The strain wave gear in a robot's wrist is open on its input side. It needs a closure that keeps the grease in and holds the input shaft's main bearing on centre.

Zero is the outer face of the gear's fixed ring, positive outward. The ring sits in a steel sleeve of 70 mm bore that runs on to 7. Twelve M3 screws on a 62 mm circle pass through the ring into the sleeve.

The gear's turning parts come level with zero out to 51 mm across. A hub of 20.9 mm turns out to 4.7. The bearing is a sealed one, 12 x 21 x 5, from 5.7 to 10.7, and must not move outward. A belt pulley turns just outside: from 8.5 its flange is 42 across, with a 27 mm recess that ends at 12.2.

The belt puts 190 N across the bearing, at up to 5000 rpm. Quantity: 400 a year.

The bearing should sit as near the belt as possible, so the cap is a disc with a collar that reaches into the pulley's recess. The collar is 26 mm across, which leaves 0.5 mm a side in the 27 mm recess, and ends at 11.7, half a millimetre short of its floor.

Inside, the 21 mm seat is followed by a 1 mm lip with a 19 mm opening, which keeps the bearing from moving outward. The wall round the bearing is 2.5 mm of steel, ample for 190 N. Behind it, a 22 mm bore clears the turning hub.

The disc's rim is 69.96 mm, so the sleeve's bore centres it, and with it the shaft. It is 4 mm thick, with twelve 3.4 mm holes, so the gear's own screws hold it. A recess 53 mm across and 1 deep keeps it off the turning parts. The bearing's own seals keep the grease from the 19 mm opening, and liquid gasket between disc and ring closes the joint.

Rim and bearing seat must be concentric, which points to turning. It is C45, then drilled and blackened.

The model, in build123d:

```python
"""J5 input cap. Closes the grease room of J5, and holds the bearing that takes the belt's pull.

The shaft's axis is y. The brief's zero, the outer face of the gear's fixed ring, lies at y = -56, and outward is -y.
"""

import math
from collections import namedtuple
from build123d import *

ORIGIN = ((0, 0),)
Holes = namedtuple("Holes", "axis face way spots d depth pitch through", defaults=(0, False))  # with a pitch they are tapped
PITCH = {3: 0.5, 4: 0.7, 5: 0.8, 6: 1, 8: 1.25, 10: 1.5}
CLEAR = {3: 3.4, 4: 4.5, 5: 5.5, 6: 6.6, 8: 9, 10: 11}


def polar(r, angle, centre=(0, 0)):
    return centre[0] + r * math.cos(math.radians(angle)), centre[1] + r * math.sin(math.radians(angle))


def ring(d, count, start=0, centre=(0, 0)):
    return [polar(d / 2, start + 360 * k / count, centre) for k in range(count)]


def tapped(axis, face, way, spots, size, depth, through=False):
    return Holes(axis, face, way, spots, size, depth, PITCH[size], through)


def drilled(axis, face, way, spots, d, depth):
    return Holes(axis, face, way, spots, d, depth, 0, True)


PLAY = 0.04  # a spigot is this much smaller than its seat
Bearing = namedtuple("Bearing", "d od w")
Cup = namedtuple("Cup", "od width pcd count teeth_d depth boss boss_t bore boss_pcd boss_count hub hub_length shaft")
CUP = Cup(70, 7.5, 62, 12, 50.8, 21.3, 32, 4.3, 16, 24, 8, 20.9, 12.2, 9)
J5_INPUT_BEARING = Bearing(12, 21, 5)
J5_FACE_Y, GRIP_SHIM = -27, 0.2  # where the cup is screwed to the wrist, over a friction shim
J5_SEAT_Y = J5_FACE_Y - GRIP_SHIM - CUP.depth
J5_SLEEVE_BORE = 53
CAP_Y, CAP_BOSS = (J5_SEAT_Y - CUP.width, -60), 26
J5_HUB_Y = J5_SEAT_Y - CUP.hub_length
J5_INPUT_Y = J5_HUB_Y - 1
CAP_END = J5_INPUT_Y - J5_INPUT_BEARING.w - 1
J5_SLEEVE_TAPS = tapped("y", J5_SEAT_Y, 1, ring(CUP.pcd, CUP.count), 3, 6)
CAP_HOLES = drilled("y", CAP_Y[1], 1, J5_SLEEVE_TAPS.spots, CLEAR[3], CAP_Y[0] - CAP_Y[1])
ADD, CUT = Mode.ADD, Mode.SUBTRACT


def square_to(axis, height=0):
    """The sketch plane square to an axis: its coordinates are (y, z) for "x", (x, z) for "y" and (x, y) for "z"."""
    return {"x": Plane.YZ.offset(height), "y": Plane.XZ.offset(-height), "z": Plane.XY.offset(height)}[axis]


def point(axis, height, spot=(0, 0)):
    return square_to(axis, height).from_local_coords(spot)


def rod(axis, d, start, end, at=ORIGIN, mode=ADD):
    """Cylinders along an axis."""
    way = point(axis, end) - point(axis, start)
    with Locations(*[Plane(point(axis, start, spot), z_dir=way) for spot in at]):
        Cylinder(d / 2, way.length, align=(Align.CENTER, Align.CENTER, Align.MIN), mode=mode)


def bore(axis, d, start, end, at=ORIGIN):
    rod(axis, d, start, end, at, CUT)


def turned(axis, profile, at=(0, 0), mode=ADD):
    """Revolves a profile of (radius, height) about an axis; a third number rounds that corner."""
    side = Plane(point(axis, 0, at), x_dir=square_to(axis).x_dir, z_dir=square_to(axis).x_dir.cross(point(axis, 1)))
    revolve((side * outline(profile)).faces(), Axis(side.origin, point(axis, 1)), mode=mode)


def outline(corners):
    """A polygon; a third number rounds that corner."""
    with BuildSketch() as sketch:
        area = sum(a[0] * b[1] - a[1] * b[0] for a, b in zip(corners, [*corners[1:], corners[0]]))
        Polygon(*[c[:2] for c in (corners if area > 0 else corners[::-1])], align=None)
        for x, y, r in (c for c in corners if len(c) == 3):
            fillet(sketch.vertices().sort_by_distance((x, y, 0))[0], r)
    return sketch.sketch


def tap_drill(h):
    return round(h.d - h.pitch + 0.01, 1)


def drill_depth(h):
    return h.depth + (0 if h.through else 3 * h.pitch)


def holes(*sets):
    """Cuts sets of holes. A blind thread has three pitches of drilled hole under it."""
    for h in sets:
        bore(h.axis, h.d, h.face - h.way * 0.5, h.face + h.way * (h.depth + 0.5 * h.through), h.spots)
        if h.pitch and not h.through:
            bore(h.axis, tap_drill(h), h.face, h.face + h.way * drill_depth(h), h.spots)


def cap_profile():
    (under, top), rim, boss, seat, room, c = CAP_Y, (CUP.od - PLAY) / 2, CAP_BOSS / 2, J5_INPUT_BEARING.od / 2, J5_SLEEVE_BORE / 2, 0.5
    lip = J5_INPUT_Y - J5_INPUT_BEARING.w
    outside = [(rim - c, under), (rim, under - c), (rim, top), (boss, top), (boss, CAP_END)]
    return outside, [(seat - 1, CAP_END), (seat - 1, lip), (seat, lip), (seat, J5_INPUT_Y), (seat + c, J5_INPUT_Y + c), (seat + c, under - 1), (room, under - 1), (room, under)]


with BuildPart() as cap:
    turned("y", [p for side in cap_profile() for p in side])
    holes(CAP_HOLES)

result = cap.part
```
